Hot air leaves a robot's engine bay through a four-cornered window in each side of the bonnet. Each window needs a guard, fitted from inside. That makes 40 a year.

Both windows lie in flat sheet and mirror each other. The sheet leans inward by 4.5° toward the top and flares outward by 1° toward the rear. Positions are (rearward, up) in mm from the lower front corner, measured level and plumb, not along the sheet:
- Corners: (0, 0), (160, 0), (140, 295), (−100, 345)
- M6 studs with 7.5 mm flanges: (75, −10), (159, 150), (30, 328), (−60, 175)

The guard has to leave at least 0.02 m² open, and to stop leaves and fingertips on their way to a fan belt. It gets warm, is knocked by vine shoots and is washed with a lance. Mechanics shouldn't have to sort left from right.

Left and right windows are mirror images, so a flat sheet with no bend fits both: turned over, it becomes the other hand. I keep it flat for that reason and need only one part number.

It is 1.2 mm DC01, perforated and cut out by the laser in one run. The holes are 5.5 mm at 8.5 mm pitch, small enough to stop a fingertip. The window measures 0.0625 m² and the pattern opens 38% of it. Less the margin at the edges, about 0.022 m² stays free. Bare DC01 would rust under the lance, so the guard is painted; a coat of 0.06 mm narrows the holes to 5.4 mm and still leaves 0.021 m².

The pattern stops at the window's edge. Round it runs a plain rim, 18 mm wide with 20 mm corners, which overlaps the bonnet and takes the four studs. Their holes are 8 mm, so the studs' flanges sink into them and the rim lies flat on the sheet without buzzing. A plain M6 nut, with a face about 9 mm wide, would hold the rim by only 0.5 mm round such a hole. Each stud therefore gets an all-metal locking flange nut, 14 mm across. Its face is at least 12 mm wide and holds the rim by 2 mm all round.

The model, in CadQuery, shows the bare sheet before paint:

```python
"""Side mesh, drawn for the right window: x runs rearward, y up the sheet, z outward.

The origin lies 500 mm ahead of the window's lower front corner. SIDE_WINDOW and SIDE_STUDS are (rearward, up)
in the robot's frame, where that corner is (500, 480). The cheek is the bonnet's side sheet.
"""

from math import dist, sqrt
import cadquery as cq

MESH = 1.21
SKIN = 1.52
CHEEK_AT = (284, 0, 480)
CHEEK_LEAN = 4.5
CHEEK_TOE = 1
SIDE_WINDOW = ((400, 825), (500, 480), (660, 480), (640, 775))
SIDE_STUDS = ((440, 655), (575, 470), (659, 630), (530, 808))
MESH_HOLE, MESH_PITCH, MESH_LAP = 5.5, 8.5, 18
STUD_HOLE = 8  # clears the flange of a weld stud; a flange nut, 14 across, spans it


def perforations(field, margin=1.5):
    """Centres of a staggered pattern that fills the convex, anticlockwise field."""
    rise, limit = MESH_PITCH * sqrt(3) / 2, MESH_HOLE / 2 + margin
    (u0, u1), (v0, v1) = ((min(c), max(c)) for c in zip(*field))
    spots = [((i + j % 2 / 2) * MESH_PITCH, v0 + limit + 0.1 + j * rise)
             for j in range(int((v1 - v0) / rise)) for i in range(int(u0 / MESH_PITCH) - 1, int(u1 / MESH_PITCH) + 1)]
    borders = list(zip(field, field[1:] + field[:1]))
    return [p for p in spots if all((b[0] - a[0]) * (p[1] - a[1]) - (b[1] - a[1]) * (p[0] - a[0]) >= limit * dist(a, b) for a, b in borders)]


def seen_from_side(plane, points):
    """Points given as (y, z), in the coordinates of a plane that faces sideways."""
    o, n = plane.origin, plane.zDir
    spots = [cq.Vector(o.x - (n.y * (y - o.y) + n.z * (z - o.z)) / n.x, y, z) for y, z in points]
    return [plane.toLocalCoords(s).toTuple()[:2] for s in spots]


CHEEK_OUT = cq.Plane(
    cq.Location(CHEEK_AT)
    * cq.Location((0, 0, 0), (0, 0, 1), -CHEEK_TOE)
    * cq.Location((0, 0, 0), (0, 1, 0), -CHEEK_LEAN)
    * cq.Plane.named("YZ").location
)
CHEEK_IN = cq.Plane(CHEEK_OUT.origin - CHEEK_OUT.zDir * SKIN, CHEEK_OUT.xDir, CHEEK_OUT.zDir)

# The cheek's window in the coordinates of its mesh
side_window = seen_from_side(CHEEK_IN, SIDE_WINDOW)

edge = cq.Workplane("XY").polyline(side_window).close().offset2D(MESH_LAP, "intersection").val()
edge = edge.fillet2D(20, edge.Vertices())

result = (
    cq.Workplane("XY")
    .add(edge)
    .toPending()
    .pushPoints(perforations(side_window))
    .circle(MESH_HOLE / 2)
    .pushPoints(seen_from_side(CHEEK_IN, SIDE_STUDS))
    .circle(STUD_HOLE / 2)
    .extrude(MESH)
)
```
